Each end of a servo motor's stator stack needs a piece that keeps the copper off the steel and holds the coils in shape while a needle winds them. From the axis, the stack has a 77 mm bore and twelve parallel teeth 10.5 mm wide, with slots from 40 to 51 mm radius and 3 mm mouths. Three 2.5 mm holes lie on a 108 mm circle, in line with teeth.

Coils of 0.9 mm wire occupy 40.6 to 50.4 mm radius. They build up 4.1 mm thick at the inner end and 6.8 mm at the outer. Paper slot liners run through the piece. The surrounding housing is bored 113 mm, and 12.5 mm of height is free above the stack. The winding is class F, and 40,000 pieces a year are needed.

The piece must insulate, resist fire and keep its shape beside hot copper, so it is moulded in glass-filled PBT, V0 grade. A two-plate mould parts at the face that lies on the stack.

A 2.5 mm plate repeats the slot shape, so the liners pass straight through. It is 112 mm across and clears the housing by 0.5 mm a side. Over each tooth a crown rises to 3.7 mm with 1.2 mm corner radii, so the wire bends over plastic and not over a steel edge.

Guards keep the turns from sliding off. The inner ones stand 9.5 mm above the stack and the outer ones 11.2 mm, while the coil reaches 7.8 and 10.5 mm there. Neighbouring inner guards are about 4.6 mm apart, wider than the slot mouth, so the needle's way stays open. Three tapered pegs, 3 mm long, locate the piece on the stack until the coils hold it.

CAD program (CadQuery, mm):

```python
"""End insulator."""

import math
import cadquery as cq

SLOTS = 12
STATOR_BORE = 77
TOOTH_W, TOOTH_TIP, TOOTH_ROOT, SLOT_MOUTH, SLOT_R = 10.5, 40, 51, 3, 0.5
PEG_D = 2.5
PEG_PCD = 108
INSULATOR_D = 112
INSULATOR_T = 2.5
CROWN_H = 3.7
GUARD_H = 8.7
GUARD_IN, GUARD_OUT = 39.3, 51.8  # radii


def polar(r, angle):
    return r * math.cos(math.radians(angle)), r * math.sin(math.radians(angle))


def ring_of(pcd, count, start=0):
    return [polar(pcd / 2, start + k * 360 / count) for k in range(count)]


def beside(along, across):
    """A point of the slot about +x, measured along and across the tooth next to it."""
    cs, sn = polar(1, 180 / SLOTS)
    return along * cs + across * sn, along * sn - across * cs


def slot_outline(mouth=STATOR_BORE / 2 - 1.5):
    """One stator slot about +x, between two parallel teeth."""
    cs, sn = polar(1, 180 / SLOTS)
    half = [
        (mouth, SLOT_MOUTH / 2),
        beside(TOOTH_TIP, (TOOTH_TIP * sn - SLOT_MOUTH / 2) / cs),
        beside(TOOTH_TIP, TOOTH_W / 2),
        beside(TOOTH_ROOT, TOOTH_W / 2),
    ]
    points = [(x, -y) for x, y in half] + [(TOOTH_ROOT / cs, 0)] + half[::-1]
    return cq.Sketch().polygon(points + points[:1]).vertices("not <X").fillet(SLOT_R)


COIL_IN = TOOTH_TIP + 0.6
COIL_OUT = TOOTH_ROOT - 0.6

window = cq.Workplane("XY").placeSketch(slot_outline()).extrude(INSULATOR_T)

# a crown on the tooth, for the wire to bend over
bobbin = (
    cq.Workplane("XY")
    .box(COIL_OUT - COIL_IN + 1.6, TOOTH_W - 0.1, CROWN_H, centered=(False, True, False))
    .edges("|X")
    .fillet(1.2)
    .translate((COIL_IN - 0.8, 0, 0))
)
for at, thickness, width, height in ((GUARD_IN, 1.2, 16, 7), (GUARD_OUT, 1.4, 20, GUARD_H)):  # guards inside and outside the coil
    guard = (
        cq.Workplane("XY", origin=(at, 0, INSULATOR_T))
        .rect(thickness, width)
        .extrude(height, taper=1)
    )
    bobbin = bobbin.union(guard)

insulator = (
    cq.Workplane("XY")
    .circle(INSULATOR_D / 2)
    .circle(STATOR_BORE / 2 + 0.1)
    .extrude(INSULATOR_T)
)
for k in range(SLOTS):
    insulator = insulator.cut(window.rotate((0, 0, 0), (0, 0, 1), (k + 0.5) * 360 / SLOTS))
for k in range(SLOTS):
    insulator = insulator.union(bobbin.rotate((0, 0, 0), (0, 0, 1), k * 360 / SLOTS))
for x, y in ring_of(PEG_PCD, 3):
    peg = cq.Solid.makeCone(PEG_D / 2 - 0.2, PEG_D / 2 - 0.1, 3, cq.Vector(x, y, -3))
    insulator = insulator.union(cq.Workplane(obj=peg))

result = insulator
```
